Ten M8 x 20 screws on a 100 mm circle pull this ring up a cone, so that a slit ring closes on a shaft. Heights are from the cone's small end, which is 71 mm across and faces down; the cone widens at a 15° half angle for 14.5 mm. A collar above has its flat underside at 15 mm and a skirt of 116 mm bore that hangs down past the ring to -1 mm. The screw tips stand at 0.5 mm. Each screw pulls 8.3 kN, and the ring needs at least 2 mm of room to draw up. It turns in plant air, greased on the cone, and 200 are wanted yearly.

Wedging sets the material. The 83 kN of all screws, over the tangent of 15° plus about 7° of friction, bursts the ring with some 205 kN, or 205/2π = 33 kN of hoop pull. Through a screw hole the section is about 138 mm², so the stress is 240 MPa. That is above the yield of plain 304, so the ring is 17-4PH, turned from aged bar, drilled and tapped.

It is 11 mm thick, which gives the M8 threads 1.4 diameters. It sits 1 mm up the cone, so 3 mm stays free below the collar for drawing up. The bore follows the cone, from 71.5 to 77.4 mm. The outside is 115.6 mm and clears the skirt by 0.2 mm all round.

The part in build123d (millimetres):

```python
"""Pressure ring, the way up that it is fitted.

Its underside is at z = 0, which is 1 mm above the cone's small end.
COLLAR_Z, COLLAR_TOP and PRESSURE_Z are counted from a level 133 mm below that small end.
"""

from math import radians, tan
from build123d import *

BREAK = 0.5
SLIP = 0.1  # play of a loose fit
COLLAR_H = 30
COLLAR_Z = 132
COLLAR_T = 14
COLLAR_CIRCLE = 100
COLLAR_SCREWS = 10
PRESSURE_D, PRESSURE_T, DRAW = 116, 11, 3  # DRAW: room left to draw the two rings together
TAPER, CONE_L, CONE_D = 15, 14.5, 71  # half angle, length and small end of the greased cone, and of its mirror image above, which carries the collar
COLLAR_TOP = COLLAR_Z + COLLAR_H
PRESSURE_Z = COLLAR_TOP - COLLAR_T - DRAW - PRESSURE_T
PRESSURE_CONE = PRESSURE_Z - (COLLAR_TOP - 2 * CONE_L)  # how far up its cone the pressure ring sits


def section(*corners):
    """Half section about z, from corners (diameter, z) or (diameter, z, chamfer)."""
    with BuildSketch(Plane.XZ) as sketch:
        Polygon(*[(d / 2, z) for d, z, *_ in corners], align=None)
        for d, z, *size in corners:
            if size:
                chamfer(sketch.vertices().sort_by_distance((d / 2, z))[0], *size)
    return sketch.sketch


def cone(length):
    """Diameter of a clamping cone at this length from its small end."""
    return CONE_D + 2 * length * tan(radians(TAPER))


with BuildPart() as ring:
    revolve(section((cone(PRESSURE_CONE), 0), (PRESSURE_D - 4 * SLIP, 0, BREAK), (PRESSURE_D - 4 * SLIP, PRESSURE_T, BREAK),
                    (cone(PRESSURE_CONE + PRESSURE_T), PRESSURE_T)))
    with PolarLocations(COLLAR_CIRCLE / 2, COLLAR_SCREWS):
        Hole(8 / 2)

result = ring.part
```
